This upright piece of waveguide holds three tuning stubs between a microwave isolator and a bend. Heights count from its lower end, on its axis.

- Isolator below: opening 247.65 x 123.65 mm. A joint flange 16 thick surrounds the part's end, flush with it; the flange's opening is 254.2 x 130.2.
- Bend above: a guide of the same section leaves at 45° toward the front. The two axes meet at 494.
- Stubs: on the rear broad wall, at heights 91, 200 and 309, to line up with holes in the cabinet's back. Each has a boss 70 across outside the wall and a plunger of 44 that enters the guide by up to 40. Only the contact spring in the boss may touch the plunger.
- 25 kW at 915 MHz; wavelength in the guide 437.
- Ten a year.

Standard WR975 tube, 254 x 130 with a 3.175 mm wall, fits the flange outside and matches the isolator's opening inside. The wave therefore meets no step. It comes as 6063 extrusion, which conducts and welds well, so the part is sawn to length and needs no tooling.

The lower end is cut square. The upper end is mitred at 22.5°, half of the bend's 45°, so both tubes show the same cut outline and their walls meet. This makes the front wall 467 long and the rear one 521.

Three holes are milled through the rear wall only. Their pitch of 109 is a quarter of the 437 guide wavelength, so neighbouring stubs act at different phases of the standing wave; the outer two, half a wavelength apart, act at the same one. Each hole is 50 across. It clears the plunger by 3 all round, which leaves the contact to the spring, and the boss still covers 10 of wall round it.

CAD program (OpenSCAD, mm):

```openscad
// Tuner tube. It rises from the isolator to the bend.

$fn = 96;

eps = 0.01;
GUIDE_W = 254;
GUIDE_H = 130;
GUIDE_WALL = 3.175;
GUIDE_CORNER = 3;
GUIDE_Z = 2333;
GUIDE_JOINTS = [101, 351, 601];  // flange joints along the level guide beyond the bend; the last is the bend's own
// this part's axis, counted along the same line as the joints
DROP_Y = 780;
BEND_CORNER = 85;
BEND_MITRE = 22.5;
TUNER_TOP = GUIDE_Z - (DROP_Y - GUIDE_JOINTS[2]);
TUNER_L = 400;
STUB_PITCH = 109;
STUB_D = 48;
TUNER_Z = TUNER_TOP - TUNER_L;
TUNER_RISE = GUIDE_Z - BEND_CORNER - TUNER_Z;
STUB_Z = [for (k = [-1, 0, 1]) TUNER_TOP - TUNER_L / 2 + k * STUB_PITCH];

module guide(length) {
    difference() {
        linear_extrude(length)
            offset(r = GUIDE_CORNER) offset(delta = -GUIDE_CORNER)
                square([GUIDE_W, GUIDE_H], center = true);
        translate([0, 0, -eps])
            linear_extrude(length + 2 * eps)
                square([GUIDE_W - 2 * GUIDE_WALL, GUIDE_H - 2 * GUIDE_WALL], center = true);
    }
}

// The short side is -y.
module mitred_tube(length) {
    difference() {
        guide(length + GUIDE_H);
        translate([0, 0, length])
            rotate([BEND_MITRE, 0, 0])
                translate([-GUIDE_W, -GUIDE_H, 0])
                    cube([2 * GUIDE_W, 2 * GUIDE_H, 2 * GUIDE_H]);
    }
}

difference() {
    mitred_tube(TUNER_RISE);
    for (z = STUB_Z)
        translate([0, 0, z - TUNER_Z])
            rotate([-90, 0, 0])
                cylinder(d = STUB_D + 2, h = GUIDE_H);
}
```
